Base of a padded armrest on a medical chair; 500 a year.

- Datum: the axis of the armrest's post, y toward the rear, underside at z = 0.
- The finished pad is 134 mm wide and runs from y = -334 to +25, with slightly bowed ends. Foam, 4 mm thick at the edge and up to 11 mm at the front corners, and a 1 mm vinyl cover wrap round the base. The cover's hem is fixed underneath.
- Below: a steel plate, 50 mm wide, from y = -200 to +18, with holes at (±17, -185) and (±17, -30).
- Also below: a tray for a hand control. Its 1.5 mm flanges have holes at (±53.5, -285) and (±53.5, -240).
- Load: a resting arm, 88 N, at the front edge.
- Nothing hard may be felt through the foam.

Foam, staples and wood screws all have to hold in this base, and plywood takes all three. It is routed from 12 mm sheet.

The outline lies 5 mm inside the pad, which leaves room for foam and vinyl: 124 mm wide, and 349 mm long between the bowed ends. The corners are rounded to 44 mm at the front and 18 mm at the rear. At the front that is twice the pad's own 22 mm, so the outline lies up to 12 mm inside the pad there.

The top edge is rounded to 6 mm. With only 4 mm of foam beside it, a resting arm would feel a square one. The rounding ends 1.2 mm short of the tray's pilot holes, so the ply keeps its full 12 mm over the tray's screws. The foam's designer is asked to round the foam's recess to the same 6 mm, so that no hollow is left there.

The front overhangs the steel plate by 129 mm. There 88 N gives 11.4 N m, or under 4 MPa in a 124 x 12 mm section, less the rounding.

Eight 2.5 mm pilot holes match the plate and the tray. They are for 3.5 mm tapping screws and keep the ply from splitting near the edge. The tray's screws must be 9.5 mm long: through the flange they go 8 mm into the ply and end 4 mm below the top, so no point reaches the foam. A 13 mm one would end only 0.5 mm below. Screw length and ply thickness can each be out by about 0.8 mm, so its point could stand 1.1 mm into the foam.

CAD program (build123d, mm):

```python
"""Armrest board."""

from build123d import *

PLY = 12
BOARD_INSET = 5
REST_PAD = dict(width=134, high=(28, 30), edge=(18, 22, 22), front=(-325, -334, 22), rear=(20, 25, 18))
REST_SCREWS = [(x, y) for x in (-17, 17) for y in (-185, -30)]
HOLDER_W = 87
HOLDER_SCREW_Y = (-285, -240)
HOLDER_SCREW_X = HOLDER_W / 2 + 10
Z = Vector(0, 0, 1)


def board_outline(width, front, rear, **_):
    half = width / 2 - BOARD_INSET
    with BuildSketch() as outline:
        with BuildLine():
            for (corner, middle, _), way in ((front, 1), (rear, -1)):
                a, b = (-half, corner + way * BOARD_INSET), (half, corner + way * BOARD_INSET)
                if corner == middle:
                    Line(a, b)
                else:
                    ThreePointArc(a, (0, middle + way * BOARD_INSET), b)
            for x in (-half, half):
                Line((x, front[0] + BOARD_INSET), (x, rear[0] - BOARD_INSET))
        make_face()
        fillet(outline.vertices().group_by(Axis.Y)[0], front[2] * (2 if front[0] != front[1] else 1))
        fillet(outline.vertices().group_by(Axis.Y)[-1], rear[2])
    return outline.sketch


HOLDER_SCREWS = [(x, y) for x in (-HOLDER_SCREW_X, HOLDER_SCREW_X) for y in HOLDER_SCREW_Y]
WOOD_PILOT = 2.5
EDGE_R = 6  # top edge, so that it isn't felt through the foam

with BuildPart() as board:
    extrude(board_outline(**REST_PAD), amount=PLY, dir=Z)
    fillet(board.edges().group_by(Axis.Z)[-1], EDGE_R)
    with Locations(*REST_SCREWS, *HOLDER_SCREWS):
        Hole(WOOD_PILOT / 2)

result = board.part
```
